Carries a servo motor's rotor and drives the customer's coupling directly, at up to 5000 rpm. Datum: the motor's mounting face, z = 0, positive toward the load.

- Coupling: bore 16, shaft end at z 40, 5 × 5 × 25 key, M5 thread in the end.
- Lip seal or its empty bore: 17 mm land up to z 2.
- Front bearing 17 × 14, z −8.2 to −22.2, located by the shaft from behind.
- Rotor core: bore 20, z −36.45 to −86.45, with tongues 3.9 wide and 1.8 high. A 4 mm ring with the same bore lies at each end. All are bonded on from the rear.
- Rear bearing 15 × 11, z −97.5 to −108.5, kept on by a 15 × 1 circlip.
- Encoder hub: bore 10, seated at z −116.5, drawn on by a central M4 screw.
- Loads: 850 N across at z 20; 7.91 N m peak.
- 12,000 a year.

Every rotor part seated on the shaft, but for the front bearing, goes on from the rear, so the diameters fall that way from one 22 mm collar: 19.92, 15.01 and 9.99 mm. The collar locates the front bearing on one side and the rotor's first ring on the other. The 0.08 mm under the core's bore is room for adhesive.

Bending is greatest at the front bearing. With the bearings 87.8 mm apart, it is 850 × 35.2 / (π × 17³ / 32) = 62 MPa. C45 takes that without hardening. The lip seal's land does not: at 5000 rpm the lip runs at π × 0.017 × 5000 / 60 = 4.5 m/s, which calls for about 55 HRC, and unhardened C45 stays below 25, so the lip would wear a groove and leak. The land is therefore induction-hardened from z −6 to 2, to 55 HRC and at least 0.3 mm deep after grinding. The key sees 7.91 / 0.008 = 989 N, about 20 MPa on 25 × 2 mm.

The shaft is turned from bar and the seal's land is hardened, then land and seats are ground between centres. Reliefs 1.8 mm wide and 0.2 mm deep at the shoulders let the wheel run out. The 5 mm keyway is 3 mm deep and open at the end, so the key slides in with the coupling. A 4 mm groove, 2 mm deep and open to the rear, takes the core's tongues.

The part in CadQuery (millimetres):

```python
"""Shaft."""

from math import radians, tan
import cadquery as cq

FLANGE_T = 9.9
FRONT_BEARING = (17, 47, 14)  # 6303; its seat also takes the optional 17 x 47 x 7 lip seal
FRONT_BEARING_Z = -8.2
FRONT_SHOULDER = FRONT_BEARING_Z - FRONT_BEARING[2]
HOUSING_L = 100.8
JOINT_Z = -FLANGE_T - HOUSING_L
REAR_BEARING = (15, 35, 11)
REAR_HUB_TOP = 13.2
REAR_BEARING_Z = JOINT_Z + REAR_HUB_TOP
SHAFT_D, SHAFT_END, LAND_END, RELIEF_W = 16, 40, 3, 1.8  # the lip seal's land is induction-hardened from z -6 to 2, to 55 HRC
KEY_W = 5
KEY_DEPTH = 3
KEY_START = 8.5
END_TAP, END_DRILL, END_SINK = 12.5, 17, 6.4
COLLAR_D, CORE_SEAT, BOND_PLAY, BEARING_GRIP = 22, 20, 0.08, 0.01  # bearing seats m5, for bearings with C3 clearance
CORE_KEY_W, CORE_KEY_DEPTH = 4, 2
SHAFT_CLIP_D, SHAFT_CLIP_W = 14.3, 1.1  # DIN 471, 15 x 1
TAIL_D, TAIL_Z, TAIL_END, TAIL_TAP, TAIL_DRILL = 10, -116.5, -130.5, 10, 13
SHEETS = 146
SHEET_T = 0.35
STACK_FRONT = -35.9
STACK = SHEETS * SHEET_T
CORE_SHEETS = 50
CORE_SHEET_T = 1
CORE_L = CORE_SHEETS * CORE_SHEET_T
CORE_FRONT = STACK_FRONT - (STACK - CORE_L) / 2
BALANCE_T = 4
COLLAR_END = CORE_FRONT + BALANCE_T


def slope(angle):
    return tan(radians(angle))


def turned(corners):
    """A half section of (radius, z), revolved about Z."""
    return cq.Workplane("XZ").polyline(corners).close().revolve(360, (0, 0, 0), (0, 1, 0))


def drilled(d, depth, tap, tap_depth, sink):
    """The room of a countersunk blind hole that runs from the origin toward -Z, with its thread at the major diameter."""
    return turned([
        (0, 0), (sink / 2, 0), (tap / 2, -(sink - tap) / 2 * slope(60)), (tap / 2, -tap_depth),
        (d / 2, -tap_depth), (d / 2, -depth), (0, -depth - d / 2 / slope(59))])


def shaft_steps():
    """The shaft's half section from the drive end to the tail, as (radius, z)."""
    end, front, collar, core, rear, tail = (d / 2 for d in (SHAFT_D, FRONT_BEARING[0] + BEARING_GRIP, COLLAR_D, CORE_SEAT - BOND_PLAY, REAR_BEARING[0] + BEARING_GRIP, TAIL_D - 0.01))
    groove = REAR_BEARING_Z - REAR_BEARING[2]
    return [
        (end - 0.8, SHAFT_END), (end, SHAFT_END - 0.8), (end, LAND_END + RELIEF_W), (end - 0.2, LAND_END + RELIEF_W), (end - 0.2, LAND_END),
        (front - 0.4, LAND_END), (front, LAND_END - 0.7), (front, FRONT_SHOULDER + RELIEF_W), (front - 0.2, FRONT_SHOULDER + RELIEF_W), (front - 0.2, FRONT_SHOULDER),
        (collar - 0.3, FRONT_SHOULDER), (collar, FRONT_SHOULDER - 0.3), (collar, COLLAR_END),
        (core - 0.2, COLLAR_END), (core - 0.2, COLLAR_END - RELIEF_W), (core, COLLAR_END - RELIEF_W), (core, REAR_BEARING_Z + 0.9), (core - 0.5, REAR_BEARING_Z),
        (rear - 0.2, REAR_BEARING_Z), (rear - 0.2, REAR_BEARING_Z - RELIEF_W), (rear, REAR_BEARING_Z - RELIEF_W), (rear, groove),
        (SHAFT_CLIP_D / 2, groove), (SHAFT_CLIP_D / 2, groove - SHAFT_CLIP_W), (rear, groove - SHAFT_CLIP_W), (rear, TAIL_Z + 0.9), (rear - 0.5, TAIL_Z),
        (tail - 0.2, TAIL_Z), (tail - 0.2, TAIL_Z - RELIEF_W), (tail, TAIL_Z - RELIEF_W), (tail, TAIL_END + 0.5), (tail - 0.5, TAIL_END)]


shaft = turned([(0, SHAFT_END), *shaft_steps(), (0, TAIL_END)])
shaft = shaft.cut(drilled(4.2, END_DRILL, 5, END_TAP, END_SINK).translate((0, 0, SHAFT_END)))

# for the encoder's screw
tail_hole = drilled(3.3, TAIL_DRILL, 4, TAIL_TAP, 5).rotate((0, 0, 0), (1, 0, 0), 180)
shaft = shaft.cut(tail_hole.translate((0, 0, TAIL_END)))

keyway = (
    cq.Workplane("XZ", origin=(0, SHAFT_D / 2 - KEY_DEPTH, SHAFT_END))
    .slot2D(2 * (SHAFT_END - KEY_START), KEY_W, 90)
    .extrude(-2 * KEY_DEPTH)
)
shaft = shaft.cut(keyway)

# for the laminations' tongues
core_keyway = (
    cq.Workplane("XZ", origin=(0, CORE_SEAT / 2 - CORE_KEY_DEPTH, REAR_BEARING_Z))
    .slot2D(2 * (CORE_FRONT - REAR_BEARING_Z) + CORE_KEY_W, CORE_KEY_W, 90)
    .extrude(-2 * CORE_KEY_DEPTH)
)
shaft = shaft.cut(core_keyway)

result = shaft
```
